Please design the plate that closes the back of our pump casing, holds the fixed half of the shaft seal and centres the motor bracket. Measure from the casing's rear face, z = 0, positive toward the motor.

- Casing: 214 mm bore from z −25 to −6.5, then a recess 231 mm wide and 4 mm deep. The O-ring has 3.5 mm cord.
- Bracket: 208 mm bore, 6 mm deep. Its face bears on the plate outside that bore, pulled forward by six bolts beyond the plate's edge.
- Seal: the seat's rubber cup needs a 39 mm pocket with its floor at z −7. The sprung head in front is 38 mm across, on a 24 mm shaft.
- Impeller: rear shroud at z −47; a 90 mm ring behind it reaches z −36 and needs a 0.25 mm radial gap.
- A 62 mm slinger turns from z 2.

Clean water to 70 °C at 10 bar. Radial play at most 0.04 mm in each fit. 5,000 a year.

Ten bar on the 214 mm bore gives π × 107² × 1 N/mm² = 36 kN toward the motor. The plate is therefore a sand casting in iron with a 12 mm web and a deep rim, and it passes the load to the bracket at its edge.

Its flange fills the 4 mm recess and stands 0.05 mm proud, so the bolts clamp the plate and not just the casing.

The impeller's ring gap depends on centring. The rim is 213.92 mm and the rear spigot 207.92 mm, which leaves 0.04 mm of radial play in each fit. Rim, wear ring and seal pocket are all reached from the front, so one chucking can turn them true to each other.

The O-ring groove leaves 2.75 mm for the 3.5 mm cord, a squeeze of 21%. A tapered front edge leads the rim into the casing.

In front of the seat the room widens to 82 mm, so water surrounds the seal. The 28 mm hole clears the shaft by 2 mm.

The part in FreeCAD (millimetres):

```python
"""Backplate."""

import math

import FreeCAD as App
import Part
from FreeCAD import Vector

REGISTER_R = 107
BACK_RING_R = 45
RING_GAP = 0.25
ENTRY_L, ENTRY_W = 1.5, 0.85  # 30 degree lead-in of the wear ring
FLANGE_R, FLANGE_SUNK, NIP = 115, 4, 0.05  # the flange stands proud of the casing, so the bolts clamp it
PILOT_R, PILOT_L, RIM_SLIP = 104, 5, 0.04  # the spigot that centres the bracket
O_RING_Z, O_GROOVE_R, O_GROOVE_W = -12, 104.25, 4.8
SEAT_D = 39
POCKET_Z = -7


def outline(*corners):
    """A polygon; a third number rounds that corner."""
    points = [Vector(c[0], 0, c[1]) for c in corners]
    starts, ends, arcs = [], [], []
    for i, corner in enumerate(corners):
        point = points[i]
        start, end, arc = point, point, None
        if len(corner) == 3:
            radius = corner[2]
            back = (points[i - 1] - point).normalize()
            ahead = (points[(i + 1) % len(points)] - point).normalize()
            half = back.getAngle(ahead) / 2
            start = point + back * (radius / math.tan(half))
            end = point + ahead * (radius / math.tan(half))
            middle = point + (back + ahead).normalize() * (radius / math.sin(half) - radius)
            arc = Part.Arc(start, middle, end).toShape()
        starts.append(start)
        ends.append(end)
        arcs.append(arc)

    edges = []
    for i, arc in enumerate(arcs):
        if arc:
            edges.append(arc)
        edges.append(Part.LineSegment(ends[i], starts[(i + 1) % len(starts)]).toShape())
    return Part.Face(Part.Wire(edges))


def revolved(*corners):
    """The solid of an outline of (radius, z) about z."""
    return outline(*corners).revolve(Vector(0, 0, 0), Vector(0, 0, 1), 360)


def ring(inner, outer, z0, z1):
    return revolved((inner, z0), (outer, z0), (outer, z1), (inner, z1))


BACKPLATE_RIM = [(99, -27), (REGISTER_R - RIM_SLIP, -20), (REGISTER_R - RIM_SLIP, -FLANGE_SUNK), (FLANGE_R, -FLANGE_SUNK)]
BACKPLATE_PILOT = [(FLANGE_R, NIP), (PILOT_R - RIM_SLIP, NIP), (PILOT_R - RIM_SLIP, PILOT_L)]
BACKPLATE_REAR = [(97, PILOT_L), (95, -15, 6), (52, -15, 8), (31, 0, 5)]
SEAL_POCKET = [(14, 0), (14, POCKET_Z), (SEAT_D / 2, POCKET_Z), (SEAT_D / 2, -12.5), (SEAT_D / 2 + 0.6, -14)]
SEAL_ROOM = [(32, -14, 4), (41, -26), (41, -32)]
WEAR_RING = [(BACK_RING_R + RING_GAP, -32), (BACK_RING_R + RING_GAP, ENTRY_L - 45.5), (BACK_RING_R + RING_GAP + ENTRY_W, -45.5)]
BACKPLATE_FRONT = [(52, -45.5), (53, -27, 4)]

plate = revolved(*BACKPLATE_RIM, *BACKPLATE_PILOT, *BACKPLATE_REAR, *SEAL_POCKET, *SEAL_ROOM, *WEAR_RING, *BACKPLATE_FRONT)
plate = plate.cut(ring(O_GROOVE_R, FLANGE_R, O_RING_Z - O_GROOVE_W / 2, O_RING_Z + O_GROOVE_W / 2))

result = plate
Part.show(result)
```
